- Job: stands under a leg of a pallet stacker and ties it to a concrete floor.
- The leg is an 80 mm square steel tube, welded upright on the foot. Its centre is the datum.
- Two M12 floor anchors hold each foot; a socket must reach their nuts beside the leg.
- The nearest leg in the same row stands 267 mm away, centre to centre, and has a foot of its own.
- Load: about 3 kN down, with sideways knocks from arriving pallets.
- Dry indoor hall, paper dust.
- 80 a year, eight per machine: six under the portal's legs, one under the width drive's stand, and one under the lift's post, an 80 x 40 mm tube whose long side lies along the foot.

The foot has to spread a small load and leave room for two anchors, so a flat plate is enough. It is laser cut from 10 mm S235, which welds readily to the leg, and is painted after welding.

The plate is 215 x 120 mm. Along its length the anchor holes lie 80 mm either side of the centre, 40 mm from the tube's face, which leaves room for a socket. Half the length is 107.5 mm, so two feet 267 mm apart keep a 52 mm gap. Across, 20 mm remains on each side of the tube for the weld.

The holes are 14 mm, giving the M12 studs 1 mm all round for anchors drilled on site. Over the gross area, 3 kN presses on the concrete with 3000 / (215 x 120) = 0.12 MPa. The corners have a 6 mm radius.

CAD program (build123d, mm):

```python
"""Foot."""

from build123d import *

CLEAR = {4: 4.5, 5: 5.5, 6: 6.6, 8: 9, 10: 11, 12: 14, 14: 15.5}  # clearance holes: ISO 273 medium, but 14 for M12, to suit floor anchors
FOOT_T, FOOT, FOOT_HOLES = 10, (215, 120), (-80, 80)
UP = (0, 0, 1)
UNDER = (Align.CENTER, Align.CENTER, Align.MAX)
CUT = Mode.SUBTRACT


def facing(at, way, x_way=None):
    """A place whose z axis looks along way."""
    return Location(Plane(origin=at, x_dir=x_way, z_dir=way))


def about(middle, size):
    return (middle - size / 2, middle + size / 2)


def holes(points, face, d, depth):
    """Holes sunk from points on a face that looks along face."""
    with Locations(*[facing(p, face) for p in points]):
        Cylinder(d / 2, depth, align=UNDER, mode=CUT)


def outline(plane, points, radius=0):
    with BuildSketch(plane) as sketch:
        Polygon(*points, align=None)
        if radius:
            fillet(sketch.vertices(), radius)
    return sketch.sketch


def corners(us, vs):
    return [(us[0], vs[0]), (us[1], vs[0]), (us[1], vs[1]), (us[0], vs[1])]


def plate(plane, points, thickness, radius=0):
    """A flat plate that stands on plane."""
    extrude(outline(plane, points, radius), thickness, dir=plane.z_dir)


xs = about(0, FOOT[0])
hole_xs = FOOT_HOLES

with BuildPart() as part:
    plate(Plane.XY, corners(xs, about(0, FOOT[1])), FOOT_T, 6)
    holes([(x, 0, FOOT_T) for x in hole_xs], UP, CLEAR[12], FOOT_T)

result = part.part
```
